Upper body shell of a folding toy quadcopter, 100,000 a year. Datum: body centre, ground z = 0, nose toward -x; mm.

- Closes a lower shell at z = 25 (18.6 under the camera): 53.2 wide, x = -75.8 to 77. Its hinge drums are 23 across and 20.6 inside, at (±63, ±40). A 1.5 rib crosses each on the open arm's line, and a 0.9 rib crosses the front ones along x.
- Carries a cover on a rim 51.2 wide, x = -78.2 to 71.5, z = 40.9 at the nose and 36.4 at the tail. Its 2 mm screws rise at (±40, ±20.2).
- Two arms turn 126° at (63, ±40), on a face at z = 28. Each has a web with a 13.2 bore, 2 to 3.5 above that face, in a 20.6 bore, with two 27° stop lugs.
- A retaining ring is screwed on above each web. A 9.7 x 4.2 plug passes along each hinge axis.
- A camera bezel, 16.8 across, its cone 18° a side, at (-76.5, 0, 28.7), facing 10° down.
- A 2 mm screw joins the two shells in each drum, at (±66.3, ±44.5). Its head bears at z = 26.2 in front, pointing down, and at z = 19.8 behind, pointing up.
- A cap snaps into each front drum at z = 31.3, with a spigot 19.8 across and 1.9 deep. Round it, 0.8 down, runs a barb 20.6 across.
- Knock: 10 N up or down, 102 from a hinge.

Everything here hangs on two hinge posts, so I start there. 10 N at 102 mm is 1,020 N mm. A 13 mm post with a 10.2 x 4.6 mm slot for the plug has a section modulus of about 150 mm³, so it sees 7 MPa even without help. The drum's top, on which it stands, is weaker: it is 1.2 mm thick, and spans from the post to a wall at 9 mm radius. As a clamped plate it would see about 0.45 x 1,020 / (9 x 1.2²) = 35 MPa alone, close to the 40 or so at which ABS yields. So it needs help: a ring-shaped land outside the post carries the arm's rim, and a 2 mm screw ties each drum to the lower shell. Two 27° lugs on the post, against the arm's two, leave 180 - 54 = 126° of swing.

I mould it in ABS with 1.2 mm walls. The shell is open above and below, so it draws straight; one slide forms the raked nose and the bezel's conical seat. Under each drum a 20.3 mm spigot reaches 1.2 mm into the lower shell, so that both bend as one. The rear necks are only 2.3 mm deep and stay solid. Four ears, 1.2 mm thick, stand inside the side walls to take the cover's screws.

The part in CadQuery (millimetres):

```python
"""Frame."""

import math
import cadquery as cq

HINGE_X, HINGE_Y = 63, 40
DRUM_D = 23
SWING = 126  # opened so far, the rotors stand in a square
SEAM_Z = 25  # between frame and belly
REAR_Z = 28  # underside of the rear arms' rings
WALL, THIN = 1.2, 1.0  # walls that carry the hinges; ribs and seats
SKIN = 0.9
CORNER_R, ROOT_R = 0.5, 0.4  # inside corners between walls, and the roots of ribs and bosses
DRAFT = 0.7
RING_DRAFT = 1
GAP = 0.2  # between mouldings that pass each other
PLAY = 0.1  # between mouldings that seat in each other
GLUE = 0.05  # gap for adhesive
SMALL_PILOT = 1.1
LARGE_PILOT = 1.6
LARGE_CLEAR = 2.3
LARGE_BOSS = 4.4
SMALL_SCREW_L, LARGE_SCREW_L = 5, 7
COVER_PLAN = (25.6, (78.2, 6.4, 2.5), (71.5, 5, 2.2))
SHOULDER_PLAN = (26.3, (78.7, 6.9, 2.5), (76.3, 6, 2.2))
SEAM_PLAN = (26.6, (75.8, 8, 2.6), (77, 6.2, 2.2))
ROOF_SPAN = (78, 26)  # the falls below are reached at this length and half width
CROWN_Z, CROWN_FALL = 52.4, (10.3, 17.6)  # toward nose and tail
EAVE_Z, EAVE_FALL, EAVE_TUCK = 40.6, (8.4, 8.2), (9.7, 3.4)
SHOULDER_DROP, TAIL_DROP = 1.7, 1.2  # height of the chamfered band under the cover, and its growth at the tail
LEDGE = 0.7  # of the frame's rim, under the cover
LENS_X, LENS_Z, LENS_TILT = -76.5, 28.7, 10
BEZEL_D = 16.8
BEZEL_CONE = 18
CHIN = [(0, 18.6), (4, 19.4), (7.3, 21.6), (10, 24.2), (13, SEAM_Z)]  # y, z of the seam under the lens
NECK = [(63.3, 20), (63.3, 36), (55, 36), (47, 29.5), (47, 20)]  # joins a drum to the body
FRONT_NECK_Z = 28
REAR_NECK_Z = 27.3
STRAKES = [(62.3, 32.3), (57, 32), (52.5, 31), (47.8, 31)]  # x from the middle and top of the ribs on each front neck
STRAKE_T = 1.5
FRONT_DRUM_TOP = 31.3
TIE_X, TIE_Y, TIE_Z, EAR_D, EAR_TOP = 40, 20.2, 33.5, 6, 36.6  # four screws draw belly, frame and cover together
LUG_SCREW_R, REAR_LUG_SCREW_Z = 5.6, 19.8  # a screw joins the halves of each drum, beside the leads on the open arm's line
FLOOR_Z = 2
SPINE_T = 1.5
SPIGOT_D, SPIGOT_H = 20.3, 1.2  # under each drum of the frame, so that the two shells bend as one
RING_BORE = DRUM_D - 2 * WALL
POST_D = 13
WEB = (2, 3.5)
LAND_R = (10.3, 11)
POST_TOP = WEB[1] + PLAY
PLUG_WAY, PLUG_WAY_CORNER = (10.2, 4.6), 0.8  # through post and detent ring: the arm's plug passes it whole, and the leads twist on the axis
STOP_ARC = (180 - SWING) / 2  # two lugs on the post meet two in the ring; a sideways knock of 10 N on the arm's end puts 61 N, or 11 MPa, on each
PIVOT_SCREWS, DOWELS, DOWEL_D = [(0, -4.35), (0, 4.35)], [(-2.9, -4), (2.9, 4)], 1.4  # the dowels take the detent ring only with its noses toward the web
DETENT_T = 1.6
CAP_SEAT_D = 20.7
CAP_DRAFT = 1.5
CATCH_H, CATCH_Z, CATCH_W = 0.4, 0.75, 4.6  # two catches in the seat snap over a barb round the cap's spigot; a blade prises it off
CORNERS = [(-1, -1), (-1, 1), (1, -1), (1, 1)]  # front left, front right, rear left, rear right
REAR_DRUM_TOP = REAR_Z - GAP
ORIGIN, Z_AXIS = (0, 0, 0), (0, 0, 1)


def slope(degrees):
    return math.tan(math.radians(degrees))


def polar(r, degrees):
    return r * math.cos(math.radians(degrees)), r * math.sin(math.radians(degrees))


def mirrored(x, y):
    return [(i * x, j * y) for i in (-1, 1) for j in (-1, 1)]


def turned(*profile):
    """A solid of revolution about Z through (radius, z) corners; a third number rounds that corner."""
    section = cq.Sketch().polygon([(r, z) for r, z, *_ in (*profile, profile[0])])
    for r, z, radius in (corner for corner in profile if len(corner) == 3):
        section = section.reset().vertices(cq.NearestToPointSelector((r, z, 0))).fillet(radius)
    return cq.Workplane("XZ").placeSketch(section.reset()).revolve(360, (0, 0, 0), (0, 1, 0))


def pin(d, z0, z1, draft=0.0, at=(0, 0)):
    """A boss or hole that is d across at z0, and narrows toward z1 by its draft."""
    end = d / 2 - abs(z1 - z0) * slope(draft)
    return turned((0, z0), (d / 2, z0), (end, z1), (0, z1)).translate((*at, 0))


def inset_polygon(points, by):
    """The corners of a convex polygon, with each side moved inward."""
    corners, out = [cq.Vector(x, y, 0) for x, y in points], []
    sense = math.copysign(1, sum(a.cross(b).z for a, b in zip(corners, corners[1:] + corners[:1])))
    for k, p in enumerate(corners):
        a, b = (cq.Vector(0, 0, sense).cross(v.normalized()) for v in (p - corners[k - 1], corners[(k + 1) % len(corners)] - p))
        out.append(p + (a + b) * (by / (1 + a.dot(b))))
    return [(p.x, p.y) for p in out]


def prism(points, z0, z1, draft=DRAFT):
    """A pad or pocket with that outline at z0, which narrows toward z1 by its draft."""
    far = inset_polygon(points, abs(z1 - z0) * slope(draft))
    rims = [cq.Wire.makePolygon([cq.Vector(x, y, z) for x, y in ring], close=True) for ring, z in ((points, z0), (far, z1))]
    return cq.Workplane(obj=cq.Solid.makeLoft(rims, True))


def block(x0, x1, y0, y1, z0, z1, draft=0.0):
    return prism([(x0, y0), (x1, y0), (x1, y1), (x0, y1)], z0, z1, draft)


def sector(r0, r1, z0, z1, arc):
    """Part of a ring, to both sides of +X."""
    section = cq.Workplane("XZ").polyline([(r0, z0), (r1, z0), (r1, z1), (r0, z1)]).close()
    return section.revolve(arc, (0, 0, 0), (0, 1, 0)).rotate(ORIGIN, Z_AXIS, -arc / 2)


def oblong(size, corner, z0, z1, draft=0.0):
    """A rounded rectangle of that size at z0, which narrows toward z1 by its draft."""
    less = abs(z1 - z0) * slope(draft)
    near = cq.Sketch().rect(*size).vertices().fillet(corner)
    far = cq.Sketch().rect(size[0] - 2 * less, size[1] - 2 * less).vertices().fillet(corner - less)
    rims = [rim.moved(cq.Location(cq.Vector(0, 0, z))) for rim, z in ((near, z0), (far, z1))]
    return cq.Workplane("XY").placeSketch(*rims).loft(ruled=True)


def cup_bore(d, z0, z1, draft, at=(0, 0)):
    """A round pocket that is d across at z0, with a rounded floor at z1."""
    return turned((0, z0), (d / 2, z0), (d / 2 - abs(z1 - z0) * slope(draft), z1, CORNER_R), (0, z1)).translate((*at, 0))


def outline(plan, inset=0.0, count=11):
    """Points round a plan, anticlockwise from the tail."""
    half, nose, tail = plan
    ends = []
    for length, along, across in (tail, nose):
        fine = [((length - inset) * abs(math.cos(t)) ** (2 / along), (half - inset) * math.sin(t) ** (2 / across)) for t in (k * math.pi / 800 for k in range(400))]
        fine.append((0, half - inset))
        run = [0.0]
        for a, b in zip(fine, fine[1:]):
            run.append(run[-1] + math.hypot(b[0] - a[0], 2 * (b[1] - a[1])))
        points = []
        for k in range(count):
            s = run[-1] * k / count
            i = sum(r <= s for r in run) - 1
            points.append(tuple(u + (v - u) * (s - run[i]) / (run[i + 1] - run[i]) for u, v in zip(fine[i], fine[i + 1])))
        ends.append(points)
    side = [*ends[0], (0, half - inset), *((-x, y) for x, y in ends[1][::-1])]
    return side + [(x, -y) for x, y in side[-2:0:-1]]


def quarters(points):
    """A ring as four curves, which meet smoothly at nose, tail and sides."""
    n = len(points)

    def at(k):
        return points[k % n]

    def rate(k):
        return ((at(k + 1) - at(k - 1)) * 8 - at(k + 2) + at(k - 2)) * (1 / 12)

    spans = [range(q * n // 4, (q + 1) * n // 4 + 1) for q in range(4)]
    return [
        cq.Edge.makeSpline([at(k) for k in span], tangents=[rate(span[0]), rate(span[-1])], parameters=[float(k) for k in span], scale=False)
        for span in spans
    ]


def ring_wire(points):
    return cq.Wire.assembleEdges(quarters(points))


def level(plan, z, inset=0.0):
    return [cq.Vector(x, y, z) for x, y in outline(plan, inset)]


def hull(rings):
    return cq.Workplane(obj=cq.Solid.makeLoft([ring_wire(points) for points in rings], True))


def roof(x, y, depth=0.0):
    """Height of the cover's skin, or of a face that lies depth under it."""
    if depth:
        return roof(x, y) - depth * math.hypot(1, roof(x + 0.5, y) - roof(x - 0.5, y), roof(x, y + 0.5) - roof(x, y - 0.5))
    u, v, end = (x / ROOF_SPAN[0]) ** 2, (y / ROOF_SPAN[1]) ** 2, x > 0
    crown, eave = CROWN_Z - CROWN_FALL[end] * u, EAVE_Z - EAVE_FALL[end] * u - EAVE_TUCK[end] * u ** 3
    return crown + (eave - crown) * v


def rim(inset=0.0):
    """The top of the frame's wall, just under the cover's edge."""
    return [cq.Vector(x, y, roof(x, y, THIN + PLAY)) for x, y in outline(COVER_PLAN, inset)]


def frame_side(inset=0.0):
    """Foot and shoulder of the frame's wall, which is raked under the nose; the foot lies below the seam."""
    half, (length, along, across), tail = SHOULDER_PLAN
    plan = half, (length, along + (COVER_PLAN[1][1] - along) * inset / WALL, across), tail  # inside, the nose follows the rim, so that it draws
    shoulder = [
        cq.Vector(x, y, top.z - SHOULDER_DROP - inset / 4 - (TAIL_DROP + inset / 3) * max(x / ROOF_SPAN[0], 0) ** 4)
        for (x, y), top in zip(outline(plan, inset), rim())
    ]
    foot = [p + (p - q) * ((SEAM_Z - CHIN[0][1] + 1) / (q.z - SEAM_Z)) for p, q in zip(level(SEAM_PLAN, SEAM_Z, inset), shoulder)]
    return foot, shoulder


def under_seam(reach=150):
    """All that lies under the seam."""
    across = [(-y, z) for y, z in CHIN[:0:-1]] + CHIN
    chin = (
        cq.Workplane("YZ", origin=(-reach, 0, 0))
        .spline(across, tangents=[(1, -0.06), (1, 0.06)], parameters=[float(y) for y, _ in across], scale=False)
        .lineTo(across[-1][0], SEAM_Z + 1)
        .lineTo(across[0][0], SEAM_Z + 1)
        .close()
        .extrude(reach - HINGE_X)
    )
    return block(-reach + 1, reach, -reach, reach, -reach, SEAM_Z).cut(chin)


def hinge_at(end, side):
    return end * HINGE_X, side * HINGE_Y


def lug_screw_at(end, side):
    x, y = polar(LUG_SCREW_R, 180 - SWING)
    return end * (HINGE_X + x), side * (HINGE_Y + y)


def neck(end, side, inset=0.0, inner=None):
    return inset_polygon([(end * x, side * (inner if inner and y == NECK[0][1] else y)) for x, y in NECK], inset)


def rib_notches(end, side):
    """In the frame's spigot: for the spine in the belly's drum, and at the front for a cross rib, which steadies the post."""

    def notch(t):
        return block(-DRUM_D / 2, DRUM_D / 2, -t / 2 - GAP - CORNER_R, t / 2 + GAP + CORNER_R, SEAM_Z, FLOOR_Z, -0.55)

    x, y = polar(1, 180 - SWING)
    notches = notch(SPINE_T).rotate(ORIGIN, Z_AXIS, math.degrees(math.atan2(side * y, end * x)))  # along the open arm
    if end < 0:
        notches = notches.union(notch(SKIN))
    return notches.translate((*hinge_at(end, side), 0))


def pilot(head, way, at):
    """The blind hole of a large screw whose head bears at that height."""
    return pin(LARGE_PILOT + 0.08, head, head + way * (LARGE_SCREW_L + 0.7), DRAFT, at)


def post():
    """A hinge post with its stop lugs and dowels, and the land on which the arm's rim runs."""
    r, root = POST_D / 2, -GAP - 0.5
    stem = turned((0, root), (r + 1, root), (r + 1, -GAP), (r + 0.03, -GAP, CORNER_R), (r, POST_TOP - 0.3), (r - 0.3, POST_TOP), (0, POST_TOP))
    for angle in (90, 270):
        stem = stem.union(sector(r - 0.5, RING_BORE / 2 - 0.3, root, WEB[0] - GAP, STOP_ARC).rotate(ORIGIN, Z_AXIS, angle))
    dowel = turned((0, -0.5), (DOWEL_D / 2, -0.5), (DOWEL_D / 2, 0.9), (DOWEL_D / 2 - 0.3, 1.2), (0, 1.2))
    for at in DOWELS:
        stem = stem.union(dowel.translate((*at, POST_TOP)))
    return stem.union(turned((LAND_R[0], root), (LAND_R[1], root), (LAND_R[1], 0), (LAND_R[0], 0)))


def plug_way(depth=8):
    """The hole through a post, which widens into the body."""
    return oblong(PLUG_WAY, PLUG_WAY_CORNER, POST_TOP, -depth, -0.55)


def post_holes():
    holes = plug_way()
    for at in PIVOT_SCREWS:
        holes = holes.union(pin(SMALL_PILOT, POST_TOP, POST_TOP + DETENT_T - SMALL_SCREW_L - 0.6, at=at))
    return holes


def catches(floor):
    """The two catches in a cap's seat, under its rim at z = 0, and the windows in its floor through which their undersides are moulded."""
    wall, tip = CAP_SEAT_D / 2, CAP_SEAT_D / 2 - CATCH_H
    catch = turned((wall + 0.3, 0), (wall, 0), (tip, 0.15 - CATCH_Z), (tip, -CATCH_Z), (wall + 0.3, -CATCH_Z)).intersect(
        block(0, DRUM_D, -CATCH_W / 2, CATCH_W / 2, -2, 1)
    )
    blade = block(wall - 1.6, DRUM_D, -CATCH_W / 2 - 0.1, CATCH_W / 2 + 0.1, -CATCH_Z, floor, -3)
    window = blade.intersect(turned((0, -CATCH_Z), (wall, -CATCH_Z), (wall + 0.1, floor), (0, floor)))
    return [solid.union(solid.rotate(ORIGIN, Z_AXIS, 180)) for solid in (catch, window)]


def lens_seat(grow=0.0):
    """The cone in which the bezel sits."""
    r = BEZEL_D / 2 + grow
    return turned((0, 2), (r + 2 * slope(BEZEL_CONE), 2), (r - 3 * slope(BEZEL_CONE), -3), (0, -3))


(foot, shoulder), (inner_foot, knee) = frame_side(), frame_side(WALL)
lip = [p - cq.Vector(0, 0, WALL + 0.3) for p in rim(LEDGE)]
above = [k + (p - k) * (WALL / (WALL + (p - k).Length)) for k, p in zip(knee, lip)]  # inside, a curve takes the place of the corner under the shoulder
below = [k + (p - k).normalized() * (a - k).Length for k, p, a in zip(knee, inner_foot, above)]
middle = [(a + k * 2 + b) * 0.25 for a, k, b in zip(above, knee, below)]
bend = cq.Solid.makeLoft([ring_wire(points) for points in (above, middle, below)])
rings = [quarters(points) for points in (below, inner_foot, foot, shoulder, rim(), rim(LEDGE), lip, above)]
faces = [cq.Face.makeRuledSurface(*pair) for a, b in zip(rings, rings[1:]) for pair in zip(a, b)]
frame = cq.Workplane(obj=cq.Solid.makeSolid(cq.Shell.makeShell([*faces, *bend.Faces()])).fix())

inside = hull([*frame_side(WALL / 2), rim(LEDGE / 2), level(COVER_PLAN, CROWN_Z, LEDGE / 2)])
left_neck = neck(-1, -1, WALL, ROOF_SPAN[1] - 0.5)
core_plan = (
    cq.Sketch()
    .polygon([*left_neck, left_neck[0]])
    .push([hinge_at(-1, -1)])
    .circle(DRUM_D / 2 - 0.2, mode="s")
    .reset()
    .vertices()
    .fillet(CORNER_R + 0.2)
    .reset()
)
core = (
    cq.Workplane("XY", origin=(0, 0, SEAM_Z - 1))
    .placeSketch(core_plan)
    .extrude(FRONT_NECK_Z - WALL - (SEAM_Z - 1), taper=RING_DRAFT)
    .faces(">Z")
    .edges()
    .fillet(ROOT_R)
)

for end, side in CORNERS:
    at, top = hinge_at(end, side), FRONT_NECK_Z if end < 0 else REAR_NECK_Z
    drum = pin(DRUM_D + 0.15, SEAM_Z - 1, FRONT_DRUM_TOP if end < 0 else REAR_DRUM_TOP, RING_DRAFT, at)
    lug = prism(neck(end, side), SEAM_Z - 1, top).union(drum)
    if end < 0:
        for x, z in STRAKES:
            root, toe = ROOF_SPAN[1] - 3, NECK[3][1] - 1.1
            side_view = [(root, top - 0.5), (toe, top - 0.5), (toe, top + 0.4), (ROOF_SPAN[1], z - 0.8), (root, z + 0.5)]
            strake = (
                cq.Workplane("YZ", origin=(-x - STRAKE_T, 0, 0))
                .polyline([(side * y, h) for y, h in side_view])
                .close()
                .extrude(2 * STRAKE_T)
                .intersect(block(-x - STRAKE_T / 2, -x + STRAKE_T / 2, -HINGE_Y, HINGE_Y, top - 1, z + 1, 1))
            )
            lug = lug.union(strake)
        lug = (
            lug.cut(cup_bore(CAP_SEAT_D, FRONT_DRUM_TOP, SEAM_Z + WALL, CAP_DRAFT, at))
            .cut(core if side < 0 else core.mirror("XZ"))
            .cut(pin(LARGE_CLEAR, 0, CROWN_Z, at=lug_screw_at(end, side)))
        )
    else:
        lug = lug.cut(pin(SPIGOT_D - 1, SEAM_Z - 1, REAR_DRUM_TOP - WALL, at=at))  # this neck is too shallow to be cored
    frame = frame.union(lug.cut(inside))
frame = frame.cut(under_seam())

# where the rear necks meet wall and drum
frame = (
    frame.edges("not %LINE")
    .filter(lambda e: e.Center().x > 0 and all(abs(p.z - REAR_NECK_Z) < 0.01 for p in (e.startPoint(), e.endPoint())))
    .fillet(ROOT_R)
)

for end, side in CORNERS:
    r, low, ceiling = SPIGOT_D / 2, SEAM_Z - SPIGOT_H, SEAM_Z if end < 0 else REAR_DRUM_TOP - WALL
    spigot = turned(
        (r - 1.1, low), (r - 0.3, low), (r, low + 0.3), (r, SEAM_Z), (r + 0.6, SEAM_Z), (r + 0.6, ceiling + 0.5),
        (r - 2, ceiling + 0.5), (r - 2, ceiling), (r - 1.15, ceiling, ROOT_R),
    )
    frame = frame.union(spigot.translate((*hinge_at(end, side), 0)).cut(rib_notches(end, side)))

catch, windows = catches(SEAM_Z - SPIGOT_H - FRONT_DRUM_TOP)
for end, side in CORNERS[:2]:
    rim_place = (*hinge_at(end, side), FRONT_DRUM_TOP)
    frame = frame.union(catch.translate(rim_place)).cut(windows.translate(rim_place))

for end, side in CORNERS[2:]:
    place, at = (*hinge_at(end, side), REAR_Z), lug_screw_at(end, side)
    turn = 180 - side * SWING / 2  # +X along the arm at the middle of its swing
    frame = (
        frame.union(post().rotate(ORIGIN, Z_AXIS, turn).translate(place))
        .union(pin(LARGE_BOSS + 0.2, REAR_DRUM_TOP - 0.5, REAR_LUG_SCREW_Z + WALL, DRAFT, at))
        .cut(pilot(REAR_LUG_SCREW_Z, 1, at))
        .cut(post_holes().rotate(ORIGIN, Z_AXIS, turn).translate(place))
    )

for x, y in mirrored(TIE_X, TIE_Y):  # ears for the cover's screws
    way = math.copysign(1, y)
    ear = (
        pin(EAR_D, TIE_Z, TIE_Z + WALL, at=(x, y))
        .union(block(x - EAR_D / 2, x + EAR_D / 2, y, y + 5.2 * way, TIE_Z, TIE_Z + WALL))
        .union(block(x - EAR_D / 2, x + EAR_D / 2, y + 3.3 * way, y + 4.9 * way, TIE_Z + WALL, EAR_TOP))
        .cut(pin(LARGE_CLEAR, SEAM_Z, CROWN_Z, at=(x, y)))
    )
    frame = frame.union(ear)

# the lens looks forward and a little down
frame = frame.cut(lens_seat(GLUE).rotate(ORIGIN, (0, 1, 0), -90 - LENS_TILT).translate((LENS_X, 0, LENS_Z)))

result = frame
```
